The open nose of a camera drone needs a dark front panel that also carries two white lamps. Datum: centre line, y toward the tail, z up from the ground.

The shells above and below end on a common swept face: y -89.1 at z 45 on the centre line, its top leaning forward 6°. In plan it is 1.1 mm further back at x ±15.5, then sweeps back at 32°. The opening between the shells' inner faces is about 3 mm high in the middle and 11 mm at the lamps.

The lamps are 3 mm LEDs at x ±23, z 41.2. Their 1 mm flanges sit on a board whose front face is at y -76.1. Two bosses in the lower shell, at x ±6, y -80.5, end at z 42.2 and take 1.4 mm screws. The panel sees sun and light knocks from grass. Yearly need: 60,000.

This panel is the face of the craft and has to hold two lamps square in a sloping opening. I mould it in black polycarbonate, which is tough and gives a dark face without paint.

The skin is 1.4 mm deep front to back and follows the nose's sweep and rake. It sits 0.5 mm behind the shells' edges, so they take a bump first, and 0.1 mm inside their inner faces.

Each lamp gets a round cup 7.8 mm across with a floor square to the direction of flight, so the beam points ahead although the skin slopes away. The cup's floor is 1.2 mm thick with a 3.1 mm hole, and the LED's flange rests on its back.

Two tabs reach back over the bosses. Their screw slots are open at the rear, so the bezel can slide fore and aft to line up with the lower shell's edge before the screws are tightened.

CAD program (CadQuery, mm):

```python
"""Nose bezel."""

import math
import cadquery as cq

WALL = 1.2
ROOF = 1.3
RIB_DRAFT = 0.8
SIDES = (1, -1)
CANOPY = [
    (-92, 45.2, 14, 45, 22, 45.2, 45.2, 4, 26.5),
    (-86, 46.5, 14, 46.2, 22, 46.9, 47, 4.5, 28),
    (-80, 47.7, 14.5, 47.3, 22, 49.8, 50, 6, 29.8),
    (-74, 49.3, 15, 48.9, 22, 54.2, 53.4, 9, 31.6),
    (-68, 51, 15.5, 50.5, 22, 57.4, 55.9, 11, 33.2),
    (-58, 53.4, 16, 52.7, 22.5, 59.6, 57.8, 12, 35.2),
    (-48, 55.4, 16.5, 54.6, 23, 60.1, 58.5, 12, 36.4),
    (-41, 56.5, 17, 55.5, 23, 60.1, 58.6, 11, 36),
    (-32, 57.7, 16.5, 56.5, 21.5, 59.4, 58.2, 9, 31.5),
    (-24, 58.6, 15.5, 57.4, 19.5, 57.8, 56.8, 6, 25.4),
    (-18, 59.1, 14.5, 57.9, 18.5, 57, 55.9, 5, 23.2),
    (-4, 60, 14, 59, 18, 58, 56.7, 5, 23.2),
    (15, 59.5, 14, 58.5, 18, 57.6, 56.3, 5, 23.2),
    (33, 57.3, 14, 56.4, 18, 55.6, 54.4, 5, 23.2),
    (45, 54.6, 14, 54, 18, 53.4, 52.4, 5, 23.2),
    (55, 51, 14, 50.6, 18, 50.1, 49.2, 5, 23.2),
]
FLANK_LEAN, STATION = 5, 3
CHIN = [(-92, 40.8, 36, 36), (-88, 40.1, 35.2, 35), (-80, 37.8, 34.2, 34.2), (-68, 34.4, 34.4, 34.8), (-58, 34.4, 34.4, 35), (-17, 34.4, 34.4, 35)]
CHIN_X = (8, 15.5, 20.5)
SEAM_FRONT, SEAM_REAR = 38.5, 26  # heights of the joint between the shells
SEAM_STEP = (-22, -10)
NOSE_Y, NOSE_Z, NOSE_RAKE = -89.4, 45, 6
NOSE_PLAN = [(15.5, 1.1, 10), (48, 21.5, 0)]  # x, set-back, radius
SMALL_CLEAR = 1.7
FIT = 0.1
BEZEL_BACK = (0.5, 1.9)
EYE_X, EYE_Z, CUP_D, CUP_FLOOR = 23, 41.2, 7.8, -78.3
LED_D = 3
BEZEL_SCREW, BEZEL_TAB_Z = (6, -80.5), 42.2
SPAN_POINTS = 8  # points on each span of a section curve


def slope(angle):
    return math.tan(math.radians(angle))


def whole(half):
    """A symmetric outline from its half at +x."""
    return [*half, *[(-x, *rest) for x, *rest in reversed(half) if x]]


def row_at(rows, at):
    """The row at a station, on smooth curves that never overshoot the given rows."""
    rates = [[(v - u) / (b[0] - a[0]) for u, v in zip(a, b)] for a, b in zip(rows, rows[1:])]
    slopes = [rates[0], *([2 * p * q / (p + q) if p * q > 0 else 0 for p, q in zip(a, b)] for a, b in zip(rates, rates[1:])), rates[-1]]
    k = min(max(sum(row[0] <= at for row in rows) - 1, 0), len(rows) - 2)
    h = rows[k + 1][0] - rows[k][0]
    t = (at - rows[k][0]) / h
    return [(1 + 2 * t) * (1 - t) ** 2 * a + t * (1 - t) ** 2 * h * p + t * t * (3 - 2 * t) * b + t * t * (t - 1) * h * q
            for a, b, p, q in zip(rows[k], rows[k + 1], slopes[k], slopes[k + 1])][1:]


def inward(corners):
    """The inward normal of each side of an anticlockwise outline."""
    return [cq.Vector(a[1] - b[1], b[0] - a[0], 0).normalized() for a, b in zip(corners, [*corners[1:], corners[0]])]


def inset(corners, amounts):
    """An anticlockwise outline of (x, y) with its sides moved in, each by its own amount."""
    normals, moved = inward(corners), []
    for k, (x, y) in enumerate(corners):
        m, n, a, b = normals[k - 1], normals[k], amounts[k - 1], amounts[k]
        step = (m * a + n * b) * (1 / (1 + m.dot(n)))
        moved.append((x + step.x, y + step.y))
    return moved


def outline(corners, z=0):
    """A closed wire through (x, y) or (x, y, corner radius)."""
    points, turns = [cq.Vector(c[0], c[1], z) for c in corners], []
    for k, (point, corner) in enumerate(zip(points, corners)):
        if any(corner[2:]):
            back, on = (points[k - 1] - point).normalized(), (points[(k + 1) % len(points)] - point).normalized()
            half, r = math.acos(back.dot(on)) / 2, corner[2]
            reach = r / math.tan(half)
            turns.append([point + back * reach, point + (back + on).normalized() * (r / math.sin(half) - r), point + on * reach])
        else:
            turns.append([point])
    edges = []
    for turn, following in zip(turns, [*turns[1:], turns[0]]):
        if len(turn) == 3:
            edges.append(cq.Edge.makeThreePointArc(*turn))
        edges.append(cq.Edge.makeLine(turn[-1], following[0]))
    return cq.Wire.assembleEdges(edges)


def control_curve(poles):
    """A smooth curve led by its poles: parabolas that meet midway between them."""
    spans = len(poles) - 2
    points, parameters = [poles[0]], [0.0]
    for k in range(spans):
        start = poles[0] if k == 0 else (poles[k] + poles[k + 1]) * 0.5
        end = poles[-1] if k == spans - 1 else (poles[k + 1] + poles[k + 2]) * 0.5
        for i in range(1, SPAN_POINTS + 1):
            t = i / SPAN_POINTS
            points.append(start * (1 - t) ** 2 + poles[k + 1] * (2 * t * (1 - t)) + end * t ** 2)
            parameters.append(k + t)
    return cq.Edge.makeSpline(points, parameters=parameters)


def rib_line(section, y, wall):
    """A spline section from its control outline, moved in by a wall."""
    corners = section(y)
    rates = [cq.Vector(*b) - cq.Vector(*a) for a, b in zip(section(y - 0.5), section(y + 0.5))]
    corners = inset(corners, [wall * math.hypot(1, n.dot(a + b) / 2) for n, a, b in zip(inward(corners), rates, [*rates[1:], rates[0]])])
    poles = [cq.Vector(x, y, z) for x, z in corners]
    return cq.Wire.assembleEdges([control_curve(poles), cq.Edge.makeLine(poles[-1], poles[0])])


def canopy_section(y):
    crown, valley_x, valley_z, crest_x, crest_z, shoulder, drop, half = row_at(CANOPY, y)
    flank = [(half - (z - SEAM_FRONT) * slope(FLANK_LEAN), z) for z in (SEAM_REAR - 4, shoulder - drop, shoulder)]
    return whole([*flank, (crest_x, crest_z), (valley_x + (crest_x - valley_x) / 3, valley_z + (crest_z - valley_z) / 3), (valley_x, valley_z),
                  (valley_x * 0.8, valley_z + (crown - valley_z) / 3), (valley_x * 0.4, crown)])


def chin_section(y):
    keel, trough, edge = row_at(CHIN, y)
    half = row_at(CANOPY, y)[-1]
    flank = [(half + (z - SEAM_FRONT) * slope(3), z) for z in (edge, 41.5, 50)]
    return whole([(-x, z) for x, z in reversed([*zip(CHIN_X, (keel, keel, trough)), *flank])])


def nose_cut(back=0):
    """All that lies behind the raked, swept face of the nose."""
    wires = []
    for z in (0, 70):
        y = NOSE_Y + back + (NOSE_Z - z) * slope(NOSE_RAKE)
        wires.append(outline(whole([(0, y, 120), *[(x, y + dy, r) for x, dy, r in NOSE_PLAN], (48, 70, 0)]), z))
    return cq.Solid.makeLoft(wires, True)


def hood(wall):
    """The front of the top skin."""
    return cq.Solid.makeLoft([rib_line(canopy_section, y, wall) for y in range(CANOPY[0][0], -55, STATION)])


def chin(wall=0):
    return cq.Solid.makeLoft([rib_line(chin_section, y, wall) for y in range(CHIN[0][0], SEAM_STEP[0], STATION)])


def lamp_cups(wall=0):
    """The dished recesses round the nose lamps, or with a wall their backs."""
    r, depth = CUP_D / 2 + wall, CUP_FLOOR + wall
    profile = outline([(0, NOSE_Y - 3), (r + 0.3, NOSE_Y - 3), (r, depth, 1.2 + wall), (0, depth)])
    cup = cq.Workplane("XY").add(profile).toPending().revolve(360, (0, 0, 0), (0, 1, 0))
    return cup.translate((EYE_X, 0, EYE_Z)).union(cup.translate((-EYE_X, 0, EYE_Z)))


front, back = BEZEL_BACK
x, y = BEZEL_SCREW

bezel = (
    cq.Workplane("XY", origin=(0, NOSE_Y - 1, 42))
    .box(68, -72 - (NOSE_Y - 1), 20, centered=(True, False, True))
    .cut(nose_cut(back))
    .union(lamp_cups(WALL))
    .intersect(nose_cut(front))
    .intersect(hood(WALL + FIT).translate(cq.Vector(0, 0, WALL - ROOF)))
    .intersect(chin(WALL + FIT))
    .cut(lamp_cups())
)

leds = (
    cq.Workplane("XZ", origin=(0, -70, 0))
    .pushPoints([(side * EYE_X, EYE_Z) for side in SIDES])
    .circle((LED_D + FIT) / 2)
    .extrude(20)
)
bezel = bezel.cut(leds)

# forked tab
length = (y + 2) - (NOSE_Y + 2.2)
width, thickness, growth = 6, WALL - 0.08, 2 * length * slope(RIB_DRAFT)
for side in SIDES:
    tab = (
        cq.Workplane("XZ", origin=(side * x, y + 2, BEZEL_TAB_Z + WALL / 2))
        .rect(width, thickness)
        .workplane(offset=length)
        .rect(width + growth, thickness + growth)
        .loft(ruled=True)
    )
    bezel = bezel.union(tab)

slots = (
    cq.Workplane("XY", origin=(0, 0, BEZEL_TAB_Z - 1))
    .pushPoints([(side * x, y + 1.35) for side in SIDES])
    .slot2D(3.3 + SMALL_CLEAR, SMALL_CLEAR, 90)
    .extrude(3)
)

result = bezel.cut(slots)
```
